Operators set a press head's height by hand with a vertical screw, 2 mm a turn. Design the wheel on top of it. Heights are from the shoulder on which the wheel sits.

- Shaft: 11.98 mm in diameter, 26 mm long above the shoulder. A 4 x 20 mm cross pin passes through it at 8 mm height.
- Turning the screw under the head's 600 N weight takes an estimated 2.2 N m.
- A fixed plate lies 15 mm below the shoulder. From it a screw head, 12 mm across and centred 33 mm from the axis, can rise to 20.5 mm above the shoulder. The wheel must pass over it.
- Occasional use with bare or gloved hands; 12 a year.

The wheel is 100 mm across, so 2.2 N m takes 2.2 / 0.05 = 44 N at the rim, easy for one hand.

The rising screw head shapes the underside. A slim hub, 20 mm across, goes up to 16 mm. A cone then widens to the rim, whose underside lies at 28 mm. At 27 mm radius, where the screw head begins, the wheel is 26 mm up and clears it by more than 5 mm. The rim is 19 mm thick, enough to grip, with its edges chamfered.

The hub's diameter equals the 20 mm pin's length, so the pin ends flush. At 2.2 N m it is sheared with about 15 MPa.

The wheel is aluminium 6061-T6, turned from a sawn slug, since every face but the pin hole is round about the axis. The pin hole is reamed in a jig.

The model, in build123d:

```python
"""Handwheel."""

from build123d import *

RIGHT, LEFT, FAR, NEAR, UP, DOWN = (Vector(v) for v in ((1, 0, 0), (-1, 0, 0), (0, 1, 0), (0, -1, 0), (0, 0, 1), (0, 0, -1)))
STANDING = (Align.CENTER, Align.CENTER, Align.MIN)


def along(point, way, x_way=None):
    """The place of a round piece whose z axis points that way."""
    side = FAR if abs(way.X) > 0.9 else RIGHT
    return Plane(point, x_way or side - way * side.dot(way), way).location


HANDWHEEL_Z, HANDWHEEL_D, HANDWHEEL_PIN_Z = (1236, 1252, 1264, 1283), 100, 1244  # hub, cone, rim, top


def bore(point, way, d, depth, lead_in=0):
    with Locations(along(point, way)):
        Cylinder(d / 2, depth, align=STANDING, mode=Mode.SUBTRACT)
        if lead_in:
            Cone(d / 2 + lead_in, d / 2, lead_in, align=STANDING, mode=Mode.SUBTRACT)


def outline(plane, points, rounded=(), radius=0):
    """A polygon; the corners whose numbers are listed get the radius."""
    with BuildSketch(plane) as sketch:
        with BuildLine():
            Polyline(*points, close=True)
        make_face()
        if rounded:
            fillet([sketch.vertices().sort_by_distance(points[k])[0] for k in rounded], radius)
    return sketch.sketch


hub, cone, rim, top = (z - HANDWHEEL_Z[0] for z in HANDWHEEL_Z)
r = HANDWHEEL_D / 2
with BuildPart() as wheel:
    revolve(outline(Plane.XZ, [(6, hub), (10, hub), (10, cone), (30, rim), (r - 1, rim), (r, rim + 1), (r, top - 3), (r - 3, top), (6, top)]), Axis.Z)
    bore((-10, 0, HANDWHEEL_PIN_Z - HANDWHEEL_Z[0]), RIGHT, 3.98, 20)

result = wheel.part
```
